Design the removable cover over the control valve in a backhoe's console.

Datum: centre line, rear of the opening, top of the console. Sizes in mm.

- The console is 314 wide. Its flanges rise at the rear from 253 to 70 below the top, slope to the top 65 ahead, then run level. Its front is an arc of 310 radius, 202 ahead on the centre line.
- M6 nuts at ±139: 25 up the rear, 48 up the slope and 44 along the top.
- Joysticks, 12.7 thick, at 144 ahead and ±83; they bend back 31 degrees and end in 32 wide knobs.
- Short levers at 88 ahead and ±19, with 19 wide grips. They tilt 8 degrees fore and aft about pivots 68 down.
- A 25.4 grab rail rises at 149 ahead and ±141, leaning forward higher up.
- The cover comes off with all of these in place.
- Rain; 400 a year.

Taking the cover off over the levers decides most of its openings. The material can be light: 14 gauge (1.9 mm) S235, laser-cut, with two brake bends of 3.5 mm inside radius that follow the flanges. It is painted.

Each joystick gets a 76 mm round hole, which lets the bent rod and its 32 mm knob through as the cover is drawn off along the rod. The short levers get slots of 42 by 21 mm, just wider than their 19 mm grips and long enough for their throw.

At the grab rail a closed hole would trap the cover. The two front corners are cut away instead, 2.3 mm clear behind and inside the tube and open to the front, so the cover lifts and slides back. The front edge follows the console's 310 mm arc. Six 7 mm holes take the M6 screws.

The part in CadQuery (millimetres):

```python
"""Valve cover.

The origin is on the centre line, 293 ahead of the opening's rear and 796 below the console's top; x points to the rear, z up.
"""

from math import asin, atan2, cos, pi, tan
import cadquery as cq

GA14 = 1.9
GA10 = 3.42
T10 = 9.53
BEND_GA = 3.5
MID_X, FRAME_GAP = 189, 46  # these and T10 set FRONT_X, where the front arc meets the console's sides
FRONT_X = MID_X - FRAME_GAP - T10
CONSOLE_W = 157
CONSOLE_R = 310
CONSOLE_Z = 796
CONSOLE_ARC = asin(CONSOLE_W / CONSOLE_R)
CONSOLE_CENTRE = FRONT_X + CONSOLE_R * cos(CONSOLE_ARC)
# the top runs 5 past the console's front, which is then trimmed to its arc
COVER_PATH = [(293, 543), (293, 726), (228, CONSOLE_Z), (CONSOLE_CENTRE - CONSOLE_R - 5, CONSOLE_Z)]
COVER_SCREW_Y, COVER_SCREW_AT = 139, (25, 48, 44)  # along the rear, the slope and the top
STICK = (149, 83)
LEVER = (205, 19)
RAIL_D = 25.4
RAIL_X = 144
RAIL_Y = CONSOLE_W - GA10 - RAIL_D / 2

# the outer side of the sheet, GA14 outside the path
(rear_x, foot_z), (_, rear_z), (top_x, _), (front_x, _) = COVER_PATH
slope = atan2(CONSOLE_Z - rear_z, rear_x - top_x)
outside = [
    (rear_x + GA14, foot_z),
    (rear_x + GA14, rear_z + GA14 * tan((pi / 2 - slope) / 2)),
    (top_x + GA14 * tan(slope / 2), CONSOLE_Z + GA14),
    (front_x, CONSOLE_Z + GA14),
]

# bent sheet
cover = cq.Workplane("XZ").polyline(COVER_PATH + outside[::-1]).close().extrude(CONSOLE_W, both=True)
for corners, radius in ((COVER_PATH[1:3], BEND_GA), (outside[1:3], BEND_GA + GA14)):
    for x, z in corners:
        cover = cover.edges(cq.selectors.NearestToPointSelector((x, 0, z))).fillet(radius)

# front arc and openings in the top
top = cq.Workplane("XY", origin=(0, 0, CONSOLE_Z))
front = top.center(CONSOLE_CENTRE, 0).circle(CONSOLE_R + 60).circle(CONSOLE_R).extrude(GA14)
sticks = top.pushPoints([(STICK[0], s * STICK[1]) for s in (-1, 1)]).circle(38).extrude(GA14)
levers = top.pushPoints([(LEVER[0] - 6, s * LEVER[1]) for s in (-1, 1)]).slot2D(42, 21).extrude(GA14)
rails = (
    top.pushPoints([(RAIL_X - 15, s * (RAIL_Y + 15)) for s in (-1, 1)])
    .rect(60, 60)
    .extrude(GA14)
    .edges("|Z")
    .fillet(14)
)
cover = cover.cut(front).cut(sticks).cut(levers).cut(rails)

# screw holes, square to each flange
for (ax, az), (bx, bz), at in zip(COVER_PATH, COVER_PATH[1:], COVER_SCREW_AT):
    start = cq.Vector(ax, 0, az)
    way = (cq.Vector(bx, 0, bz) - start).normalized()
    flange = cq.Plane(origin=start + way * at, xDir=(0, 1, 0), normal=cq.Vector(0, 1, 0).cross(way))
    screws = (
        cq.Workplane(flange)
        .pushPoints([(-COVER_SCREW_Y, 0), (COVER_SCREW_Y, 0)])
        .circle(3.5)
        .extrude(GA14 + 1, both=True)
    )
    cover = cover.cut(screws)

result = cover
```
